Hang a pneumatic cylinder by its front end, so that it can rock between two cheeks whose inner faces are 124 mm apart. From each cheek a fixed 20 mm pin reaches 14 mm inward. The cylinder has a face 95.5 mm square with four M10 threads on a 72 mm square, and its 20 mm rod comes out at the centre. A rod lock, a steel cartridge 72 mm in diameter and 48 mm long, must sit on the rod right at that face, under an 8 mm cover, and gets its air by a G1/8 stem from one side. The lock can bring 6 kN along the rod. The whole head is swung by hand, so weight matters.

The part has to be a hinge and a housing at once, so it is a solid block, 95.5 × 120 × 48 mm, with a 72 mm bore that takes the lock over its full length. Four 11 mm holes let long M10 screws clamp cover, block and cylinder together.

Aluminium 6061 brings it to about 0.85 kg; steel would weigh nearly three times as much. It is strong enough: beside the bore 11.75 mm of wall remains, and 3 kN at each pin bends the block there with less than 10 MPa.

Each end has a 23 mm seat for a flanged bush, reamed in line with the other so that the block rocks freely. With their flanges the bushes leave 1 mm between the cheeks. A 12 mm hole in one side passes the air stem.

The part in FreeCAD (millimetres):

```python
"""Trunnion block. It houses the rod lock, between the cylinder's face and the cover."""

import FreeCAD as App
import Part
from FreeCAD import Vector

M3 = 3
M4 = 4
M5 = 5
M6 = 6
M8 = 8
M10 = 10
M12 = 12
M16 = 16
CLEAR = {M3: 3.2, M4: 4.5, M5: 5.5, M6: 6.6, M8: 9, M10: 11, M12: 13.5, M16: 17.5}
BIG_PIN = 30
PIN = 25
SMALL_PIN = 20
STEM_TAIL = 15
BUSHES = {BIG_PIN: (34, 26, 42), PIN: (28, 21.5, 35), SMALL_PIN: (23, 11.5, 30), STEM_TAIL: (17, 9, 23)}  # seat, length, flange; ISO 3547
CYLINDER_E = 95.5
CYLINDER_TG = 72
BLOCK_T = 48
BLOCK_W = 120
LOCK_D = 72
LOCK_WAY = 12


def grid(centre, pitch):
    """The corners of a rectangle of holes; a pitch of 0 gives a pair."""
    return [(centre[0] + u, centre[1] + v) for u in sorted({-pitch[0] / 2, pitch[0] / 2}) for v in sorted({-pitch[1] / 2, pitch[1] / 2})]


def holes(diameter, spots):
    """Round holes through the block's thickness."""
    return [Part.makeCylinder(diameter / 2, BLOCK_T, Vector(x, y, -BLOCK_T / 2)) for x, y in spots]


block = Part.makeBox(CYLINDER_E, BLOCK_W, BLOCK_T, Vector(-CYLINDER_E / 2, -BLOCK_W / 2, -BLOCK_T / 2))
for hole in holes(LOCK_D, [(0, 0)]) + holes(CLEAR[M10], grid((0, 0), (CYLINDER_TG, CYLINDER_TG))):
    block = block.cut(hole)
block = block.cut(Part.makeCylinder(BUSHES[SMALL_PIN][0] / 2, BLOCK_W, Vector(0, -BLOCK_W / 2, 0), Vector(0, 1, 0)))
block = block.cut(Part.makeCylinder(LOCK_WAY / 2, CYLINDER_E / 2, Vector(0, 0, 0), Vector(-1, 0, 0)))  # way for the lock's air

result = block
Part.show(result)
```
